Background: a carrier's lifting screw is driven by a turning nut. The nut's bearings need a support between the base plate and a deck above it.

Heights are from the base plate's top, radii from the screw's axis.
- Deck: its recess, 104 mm across, has its floor at 142 mm and closes over the bearings.
- Bearings: two, side by side, 80 mm outside and 16 mm wide each, their top flush with the recess floor. They must not sink under load.
- A lock nut 70 mm across turns directly below them, and the screw comes down inside.
- Deck and base each have six clearance holes for M6 on a 92 mm circle.
- Frame ribs stand 59.5 mm from the axis, ahead and behind.
- Load: 4 kN downward at peak.
- Keep it light.
- 200 a year.

Everything here is round and on one axis, so I turn the post from heavy S235 tube. The 80 mm bearing seat and the outside that enters the deck then share a centre.

- **Seat:** 32 mm deep for the two bearings. Below it the bore narrows to 73 mm, which leaves a 3.5 mm shoulder to carry them and 1.5 mm round the lock nut.
- **Ends:** just under 104 mm across, to slip into the deck's recess. At the top the 92 mm bolt circle runs midway between seat and outside, with 3 mm of wall on either side of an M6 thread. The holes are 16 mm deep, with 13 mm of thread.
- **Waist:** between the ends the outside drops to 84 mm through two cones, which saves about 1.6 kg. The remaining wall of 5.5 mm has 1,356 mm² of section, so 4 kN is 3 MPa.
- **Finish:** zinc.

The part in build123d (millimetres):

```python
"""Lift post."""

import math
from build123d import *

FLIP = Rot(180, 0, 0)
HANGING = (Align.CENTER, Align.CENTER, Align.MAX)


def circle_of(diameter, count, start=0):
    """Points evenly spaced on a bolt circle."""
    return on_circle(diameter, [start + k * 360 / count for k in range(count)])


def on_circle(diameter, angles):
    return [(diameter / 2 * math.cos(math.radians(a)), diameter / 2 * math.sin(math.radians(a))) for a in angles]


def level(points, z):
    """Places on a face that looks up."""
    return [Pos(x, y, z) for x, y in points]


def under(points, z):
    """Places on a face that looks down."""
    return [Pos(x, y, z) * FLIP for x, y in points]


PITCH = {2.5: 0.45, 3: 0.5, 4: 0.7, 5: 0.8, 6: 1, 8: 1.25, 12: 1.75}
CLEARANCE = 25  # floor to base plate
BASE_T = 5
FLOOR = CLEARANCE + BASE_T
DECK_Z = 170
FIT = 0.03
DECK_RECESS = 2
BEARING_D = 80
BEARING_W = 16
BEARING_Z = DECK_Z + DECK_RECESS - 2 * BEARING_W
POST_D = 104
POST_WAIST = 84
POST_BORE = 73
POST_H = DECK_Z + DECK_RECESS - FLOOR
POST_BOLTS = circle_of(92, 6)
POST_THREAD = 13
POST_R = (POST_D - FIT) / 2
POST_OUTSIDE = [(POST_R - 0.5, 0), (POST_R, 0.5), (POST_R, 18), (POST_WAIST / 2, 38), (POST_WAIST / 2, 88), (POST_R, 108), (POST_R, POST_H - 0.5),
    (POST_R - 0.5, POST_H)]
POST_INSIDE = [(POST_BORE / 2 + 0.5, 0), (POST_BORE / 2, 0.5), (POST_BORE / 2, BEARING_Z - FLOOR), (BEARING_D / 2, BEARING_Z - FLOOR),
    (BEARING_D / 2, POST_H - 0.5), (BEARING_D / 2 + 0.5, POST_H)]


def profile(points):
    """The half section of a round piece, from (radius, height) points."""
    return Face(Wire.make_polygon([(r, 0, z) for r, z in points]))


def holes(places, diameter, depth):
    """Holes that go depth into the face at each place."""
    with Locations(*places):
        Cylinder(diameter / 2, depth, align=HANGING, mode=Mode.SUBTRACT)


def blind_threads(places, thread, depth):
    """Tapped holes, drilled three pitches deeper than their thread."""
    holes(places, thread, depth)
    holes(places, round(thread - PITCH[thread], 1), depth + 3 * PITCH[thread])


def turned(outside, inside=None):
    """The half section between an outside and a bore, or the axis."""
    return profile(outside + (inside[::-1] if inside else [(0, outside[-1][1]), (0, outside[0][1])]))


with BuildPart() as post:
    revolve(turned(POST_OUTSIDE, POST_INSIDE), Axis.Z)
    blind_threads(level(POST_BOLTS, POST_H) + under(POST_BOLTS, 0), 6, POST_THREAD)

result = post.part
```
